- Holds a visible camera, a thermal camera and a lamp in line in the ports of a dark pane, and keeps their aim. Four in each robot, 400 a year.
- Datum: centre of the pane, x along its length.
- Pane: acrylic, 126 x 90 x 3 mm, in front of this part and carried by it. Acrylic blocks thermal light, so lenses and lamp reach through this part and the pane; the pane's ports are 0.5 mm larger than they are. It fits a window in a 1.5 mm sheet wall; this part lies against the wall's inside.
- The wall has M3 studs at x = ±68.5, y = ±30.
- Camera: at x = 38, lens 12 mm, M3 screws at y = ±20.25.
- Thermal camera: at x = -38, lens 15 mm, screws at y = ±20.25.
- Lamp: at x = 0, light 15 x 50 mm, screws at y = ±32.25. All screws come from behind, through ears 2.5 mm thick.
- Tightest place: 147 mm between walls along x.
- The units weigh 102 g; the robot shakes as it drives.

All three units must look the same way, so they share one flat plate that is clamped to the wall by four studs. It is 4 mm 5052, laser cut. The thickness is there for threads more than strength: an M3 x 6 screw passes a 2.5 mm ear and has 3.5 mm left to grip, without nuts in front, where the pane is bonded on.

The length is 146 mm. That puts 4.5 mm of metal beyond the centres of the studs and still enters the 147 mm space. The width of 96 mm overlaps the window by about 3 mm on each side, so no light leaks past.

The ports are 1 mm larger than lenses and lamp, because the screws set the position and the glass should touch nothing. The stud holes are 3.4 mm. Black powder coating keeps the plate from showing through the dark pane. The cameras don't need it against the lamp's light, since their lenses end flush with the pane's face, in front of this part.

The model, in build123d:

```python
"""Sensor carrier."""

from functools import cache
from build123d import *

PANEL = (126, 90)
CARRIER_T = 4
LENS_X, FRONT_LENS_X, FRONT_LAMP_X, LAMP_WINDOW, LENS_D, THERMAL_D = 38, 14, -18, (15, 50), 12, 15
EAR = {3: 2.5, 4: 3.5}
CAMERA_CASE, THERMAL_CASE, LAMP_CASE = (30, 30, 18, 3), (30, 28, 20, 3), (54, 20, 18, 3)
CLEAR = {3: 3.4, 4: 4.5, 5: 5.5, 6: 6.6, 8: 9}
Y = Vector(0, 1, 0)
Z = Vector(0, 0, 1)
SIDES = (1, -1)


def at(point, way=Z, across=None):
    """A place whose z points that way, and whose x points across."""
    return Plane(point, x_dir=across, z_dir=way).location


def square(dx, dy=None, z=0):
    return [Pos(sx * dx / 2, sy * (dx if dy is None else dy) / 2, z) for sx in SIDES for sy in SIDES]


def pair(dx, z=0):
    return [Pos(s * dx / 2, 0, z) for s in SIDES]


def ears(case, z=0):
    return pair(case[0] + 3.5 * case[3], z)


MODULE_BACK = Pos(0, 0, -CARRIER_T)
CAMERA_SEAT, THERMAL_SEAT, LAMP_SEAT, FRONT_CAMERA_SEAT, FRONT_LAMP_SEAT = (
    MODULE_BACK * at((x, 0, 0), -Z, Y) for x in (LENS_X, -LENS_X, 0, FRONT_LENS_X, FRONT_LAMP_X))
MODULE_UNITS = [(CAMERA_SEAT, CAMERA_CASE), (THERMAL_SEAT, THERMAL_CASE), (LAMP_SEAT, LAMP_CASE)]


def panel_studs(size):
    return square(size[0] + 11, size[1] - 30)


def fixings(units, heads=False):
    """The screw holes of bought units, under their ears or on top."""
    return [seat * ear for seat, case in units for ear in ears(case, EAR[case[3]] * heads)]


def turned(*profile):
    """A body of revolution about z, from its (radius, z) outline."""
    with BuildPart(mode=Mode.PRIVATE) as body:
        with BuildSketch(Plane.XZ):
            Polygon(*profile, align=None)
        revolve(axis=Axis.Z)
    return body.part


def sink(tool, places):
    with Locations(*places):
        add(tool, mode=Mode.SUBTRACT)


def drill(places, d, depth):
    """Plain holes, from each place down its z."""
    sink(turned((0, 0), (d / 2, 0), (d / 2, -depth), (0, -depth)), places)


def window(places, length, width, depth, radius=1):
    with BuildPart(mode=Mode.PRIVATE) as tool:
        with BuildSketch():
            RectangleRounded(length, width, radius)
        extrude(amount=-depth)
    sink(tool.part, places)


def plate(length, width, thickness, radius=2):
    with BuildPart(mode=Mode.PRIVATE) as blank:
        with BuildSketch():
            RectangleRounded(length, width, radius)
        extrude(amount=thickness)
    return blank.part


def optic_ports(units, top, depth, play):
    for seat, case in units:
        place = Pos(seat.position.X, 0, top)
        if case is LAMP_CASE:
            window([place], LAMP_WINDOW[0] + play, LAMP_WINDOW[1] + play, depth, 3)
        else:
            drill([place], (LENS_D if case is CAMERA_CASE else THERMAL_D) + play, depth)


def carrier(size, units):
    with BuildPart(mode=Mode.PRIVATE) as back:
        with Locations(MODULE_BACK):
            add(plate(size[0] + 20, size[1] + 6, CARRIER_T))
        optic_ports(units, 0, CARRIER_T, 1)
        drill(panel_studs(size), CLEAR[3], CARRIER_T)
        drill(fixings(units), 3, CARRIER_T)
    return back.part


@cache
def make_sensor_carrier():
    return carrier(PANEL, MODULE_UNITS)


result = make_sensor_carrier()
```
